Each end of a servo motor's stator stack needs a piece that keeps the winding off the steel and holds its turns in shape. One design should serve both ends; 40,000 a year. Datum: the stack's rear face, on the axis, angles from +x, mm.
- Stack: bore 79; twelve teeth 10 wide, centred on 15° and every 30°; slots from radius 41.5 to 53; holes 2.5 at radius 56.5, at 45°, 165°, 195° and 315°.
- Slot liners: 0.25 paper, standing 2 out of the stack.
- Coils: 0.6 wire, up to 7.4 deep over each tooth, wound under tension.
- Connection board, rear only: 1.6 thick, underside at z 10.5; notches 5.3 wide, floor at radius 53, at 15°, 135° and 225°.
- Frame: bore 120 round the stack, but 118 in front of it, where the front piece lies. On the way in, the front piece passes a pin 4 wide at 285°, reaching in to radius 57.9.
- Winding up to 170 °C, 200 V.

The winding's heat calls for a class H plastic that fills thin walls, so the piece is injection-moulded in PPS-GF40. It parts at its flat underside.

A ring 2 mm thick lies on the stack, and its windows follow the slots, so the liners' ends stand inside them. Over each tooth a saddle 3 mm high, with 1 mm radii, turns the wire gently. Cheeks 1.5 mm thick hold the turns on both sides. They rise to 10.5 mm: the turns end at 10.4, and the connection board rests on the cheeks.

Four 2.2 mm pegs locate the piece. Their angles are symmetrical about the x axis, so they still meet the holes when the piece is turned over for the front. A notch in the rim then passes the frame's pin. Three tabs, 5 mm wide and 3 high, centre and clock the board at the rear; at the front they stay idle.

CAD program (FreeCAD, mm):

```python
"""End insulator. It lies on the stack's end, z = 0; over each tooth a saddle and two cheeks carry the turns."""

import math
import FreeCAD as App
import Part
from FreeCAD import Vector

CORE_DRAFT = 2
STATOR_D, STATOR_BORE = 120, 79
STATOR_PIN = (4, 6)
STATOR_PIN_ANGLE = 285
STATOR_PIN_R = 57.9
SLOTS = 12
HALF_SLOT = 180 / SLOTS
TOOTH_W, SLOT_FROM, SLOT_TO, SLOT_MOUTH, SLOT_CORNER = 10, 41.5, 53, 3.2, 0.75
YOKE_T = 7  # the back iron behind each slot
SLOT_FLOOR = STATOR_D / 2 - YOKE_T
LINER_CUFF = 2
INSULATOR_D, SADDLE_T, SADDLE_R, CHEEK_T, CHEEK_H, CHEEK_W = 117, 3, 1, 1.5, 10.5, 18
PEG_D = 2.2
PEG_L = 2.5
PEG_R = 56.5
PEG_ANGLES = (45, 165, 195, 315)
TAB_T = 1.2
TAB_W = 5
TAB_H = 3
TAB_ANGLES = (15, 135, 225)


def turned(point, angle):
    c, s = math.cos(math.radians(angle)), math.sin(math.radians(angle))
    return (point[0] * c - point[1] * s, point[0] * s + point[1] * c, *point[2:])


def about_shaft(shape, angle):
    return shape.rotated(Vector(0, 0, 0), Vector(0, 0, 1), angle)


def outline(points, z=0):
    """A closed wire at z through corners (x, y), or (x, y, radius) where they are rounded."""
    corners = [Vector(p[0], p[1], z) for p in points]
    count = len(corners)
    edges, starts, ends = [], [], []
    arcs = []
    for i, corner in enumerate(corners):
        if len(points[i]) == 2:
            starts.append(corner)
            ends.append(corner)
            arcs.append(None)
            continue
        radius = points[i][2]
        back = (corners[i - 1] - corner).normalize()
        ahead = (corners[(i + 1) % count] - corner).normalize()
        half = back.getAngle(ahead) / 2
        start = corner + back * (radius / math.tan(half))
        end = corner + ahead * (radius / math.tan(half))
        middle = corner + (back + ahead).normalize() * (radius / math.sin(half) - radius)
        starts.append(start)
        ends.append(end)
        arcs.append(Part.Arc(start, middle, end).toShape())
    for i in range(count):
        if arcs[i]:
            edges.append(arcs[i])
        edges.append(Part.LineSegment(ends[i], starts[(i + 1) % count]).toShape())
    return Part.Wire(edges)


def drafted_block(x, z, length, width, height, taper, radius=0):
    """A block centred on (x, 0) that stands on z and narrows upward."""
    sections = []
    for rise in (0, height):
        inset = rise * math.tan(math.radians(taper))
        a, b = length / 2 - inset, width / 2 - inset
        rounding = (radius - inset,) if radius else ()
        corners = [(x - a, -b), (x + a, -b), (x + a, b), (x - a, b)]
        sections.append(outline([(*p, *rounding) for p in corners], z + rise))
    return Part.makeLoft(sections, True, True)


def slot_wall():
    """The wall of a slot that lies along +x, from one tooth's tip round to the other's; the teeth have parallel flanks, and the floor is flat."""
    c, s = math.cos(math.radians(HALF_SLOT)), math.sin(math.radians(HALF_SLOT))
    low, high, floor, flank, bend = SLOT_FROM, SLOT_TO, SLOT_FLOOR, TOOTH_W / 2, SLOT_CORNER
    side = [turned(p, -HALF_SLOT) for p in ((low, (low * s - SLOT_MOUTH / 2) / c), (low, flank, bend), (high, flank, bend), (high, (floor - high * c) / s, bend))]
    return [*side, *[(x, -y, *r) for x, y, *r in reversed(side)]]


def slot_outline():
    return [(STATOR_BORE / 2 - 2, -SLOT_MOUTH / 2), *slot_wall(), (STATOR_BORE / 2 - 2, SLOT_MOUTH / 2)]


def pin_notch(angle, play):
    half, floor, out = STATOR_PIN[0] / 2 + play, STATOR_PIN_R - 0.4, STATOR_D / 2 + 0.5
    return [turned(p, angle) for p in ((out, half), (floor, half, 0.3), (floor, -half, 0.3), (out, -half))]


flank = TOOTH_W / 2
saddle = Part.makeBox(SLOT_TO - SLOT_FROM + 1, TOOTH_W, SADDLE_T, Vector(SLOT_FROM - 0.5, -flank, 0))
shoulders = [
    e for e in saddle.Edges
    if abs(e.CenterOfMass.z - SADDLE_T) < 1e-6 and abs(abs(e.CenterOfMass.y) - flank) < 1e-6
]
saddle = saddle.makeFillet(SADDLE_R, shoulders)
cheeks = [
    drafted_block(x, LINER_CUFF, CHEEK_T, CHEEK_W, CHEEK_H - LINER_CUFF, 0.6)
    for x in (SLOT_FROM - CHEEK_T / 2, SLOT_TO + CHEEK_T / 2)
]
tooth = saddle.multiFuse(cheeks).removeSplitter()

insulator = Part.makeCylinder(INSULATOR_D / 2, LINER_CUFF)
insulator = insulator.cut(Part.makeCylinder(STATOR_BORE / 2 + 0.3, LINER_CUFF))
slot = Part.Face(outline(slot_outline())).extrude(Vector(0, 0, LINER_CUFF))
openings = [about_shaft(slot, i * 360 / SLOTS) for i in range(SLOTS)]
# turned over, the front one passes the frame's pin
openings.append(Part.Face(outline(pin_notch(-STATOR_PIN_ANGLE, 0.5))).extrude(Vector(0, 0, LINER_CUFF)))
insulator = insulator.cut(openings)

teeth = [about_shaft(tooth, HALF_SLOT + i * 360 / SLOTS) for i in range(SLOTS)]
tab = drafted_block(SLOT_TO + CHEEK_T / 2, CHEEK_H, TAB_T, TAB_W, TAB_H, CORE_DRAFT, 0.5)
tabs = [about_shaft(tab, angle) for angle in TAB_ANGLES]
peg_tip_r = PEG_D / 2 - PEG_L * math.tan(math.radians(CORE_DRAFT))
pegs = [
    Part.makeCone(PEG_D / 2, peg_tip_r, PEG_L, Vector(*turned((PEG_R, 0, 0), angle)), Vector(0, 0, -1))
    for angle in PEG_ANGLES
]

result = insulator.multiFuse(teeth + tabs + pegs).removeSplitter()
Part.show(result)
```
